- This is the face of an exercise bike's display housing, tilted 33 degrees from level towards the rider.
- Datum: the centre of the housing's rear face; x up the face, y across, z towards the rider.
- Rear half: joins at z 14, 190 x 158 mm with 8 mm corners.
- Display: 126 x 68 mm, 5.5 mm thick, glued in from behind, centred at x 12.
- Circuit board: its top is at z 9.6. Four 4.2 mm tapping screws come through it at x −45 and 41, y ±42, and reach z 20.
- A membrane key, 76 mm long, with a flat tail; a USB socket in the lower edge at the joint, 12 mm wide and 4 mm high.
- A tablet must be able to stand on the face.
- Sweat and finger pressure; 3,000 a year.

A tablet on a face tilted at 33 degrees slides towards the rider, so the lower edge grows a ledge. Its top slopes 28 degrees to the face and carries the key, with a 2 x 12 mm slot for the tail. Two low fins raise its upper edge to z 50, which is 16 mm above the face at z 34.

All this is one ABS moulding with a 2.5 mm wall and 2 degrees of draft on its sides. The window is 118 x 60 mm, 4 mm smaller than the display on every side, and that border takes the adhesive.

Four 9 mm pillars come down to the board's top and clamp it. Their holes are 3.35 mm, and the screws get about 10 mm of hold without showing at the front.

A notch at the joint, 12.2 mm wide and 4.1 mm high, takes the USB socket, so the mould needs no hole through a closed wall.

The part in FreeCAD (millimetres):

```python
"""Console front."""

import FreeCAD as App
import Part
from FreeCAD import Vector
from math import radians, tan

CONSOLE_SIZE = (190, 158)
CONSOLE_SEAM = 14
CONSOLE_H = 34
CONSOLE_SCREWS = [(x, y) for x in (-45, 41) for y in (-42, 42)]
WINDOW_X = 12
WINDOW = (118, 60)
BOARD_Z = 8
BOARD_T = 1.6


def slope(angle):
    return tan(radians(angle))


SIDES = (1, -1)


def panel(length, width, r=0):
    """A rectangle with corners of radius r."""
    x, y = length / 2, width / 2
    if r == 0:
        return Part.makePolygon(
            [Vector(-x, -y, 0), Vector(x, -y, 0), Vector(x, y, 0), Vector(-x, y, 0), Vector(-x, -y, 0)]
        )
    a, b = x - r, y - r
    up = Vector(0, 0, 1)
    return Part.Wire([
        Part.makeLine(Vector(-a, -y, 0), Vector(a, -y, 0)),
        Part.makeCircle(r, Vector(a, -b, 0), up, 270, 360),
        Part.makeLine(Vector(x, -b, 0), Vector(x, b, 0)),
        Part.makeCircle(r, Vector(a, b, 0), up, 0, 90),
        Part.makeLine(Vector(a, y, 0), Vector(-a, y, 0)),
        Part.makeCircle(r, Vector(-a, b, 0), up, 90, 180),
        Part.makeLine(Vector(-x, b, 0), Vector(-x, -b, 0)),
        Part.makeCircle(r, Vector(-a, -b, 0), up, 180, 270),
    ])


def drafted(length, width, r, height, draft):
    """A block on a panel; it narrows on the way up."""
    inset = height * slope(draft)
    bottom = panel(length, width, r)
    top = panel(length - 2 * inset, width - 2 * inset, r - inset if r else 0)
    top.translate(Vector(0, 0, height))
    return Part.makeLoft([bottom, top], True, True)


def rods(d, z0, z1, draft):
    """A rod at each screw from z0 to z1; it narrows on the way."""
    length = abs(z1 - z0)
    direction = Vector(0, 0, 1 if z1 > z0 else -1)
    return [
        Part.makeCone(d / 2, d / 2 - length * slope(draft), length, Vector(x, y, z0), direction)
        for x, y in CONSOLE_SCREWS
    ]


LEDGE_TILT = 28
KEYPAD = App.Placement(Vector(-78, 0, 38.5), App.Rotation(Vector(0, 1, 0), -LEDGE_TILT))


def console_front_body(wall=0):
    body = drafted(
        CONSOLE_SIZE[0] - 2 * wall,
        CONSOLE_SIZE[1] - 2 * wall,
        8 - wall,
        CONSOLE_H - wall - CONSOLE_SEAM,
        2,
    )
    body.translate(Vector(0, 0, CONSOLE_SEAM))
    top_edges = [e for e in body.Edges if e.BoundBox.ZMin > CONSOLE_H - wall - 0.01]
    body = body.makeChamfer(5.5 - 0.7 * wall, top_edges)
    # the ledge that a tablet stands on
    above = Part.makeBox(100, 200, 40, Vector(-50, -100, -wall))
    above.Placement = KEYPAD
    ledge = drafted(32 - 2 * wall, 150 - 2 * wall, 4 - wall, 50 - CONSOLE_SEAM - 6, 2)
    ledge.translate(Vector(-78, 0, CONSOLE_SEAM + 6))
    return body.fuse(ledge.cut(above)).removeSplitter()


usb_notch = drafted(10, 12.2, 0, 4.1, 1)
usb_notch.translate(Vector(-95, 0, CONSOLE_SEAM))

stops = [
    drafted(3.3, 50, 0, 50 - CONSOLE_H + 1, 2).translated(Vector(-63.85, s * 47, CONSOLE_H - 1))
    for s in SIDES
]

window = Part.Face(panel(*WINDOW, 1)).extrude(Vector(0, 0, 3))
window.translate(Vector(WINDOW_X, 0, CONSOLE_H - 3))

keypad_slot = Part.makeBox(2, 12, 5, Vector(-1, -6, -4))
keypad_slot.Placement = KEYPAD

result = (
    console_front_body()
    .fuse(stops)
    .cut(console_front_body(2.5))
    .cut(window)
    .fuse(rods(9, CONSOLE_H - 1, BOARD_Z + BOARD_T, 1))
    .cut(rods(3.35, BOARD_Z, CONSOLE_H - 2.5, 0.5))
    .cut(keypad_slot)
    .cut(usb_notch)
    .removeSplitter()
)
Part.show(result)
```
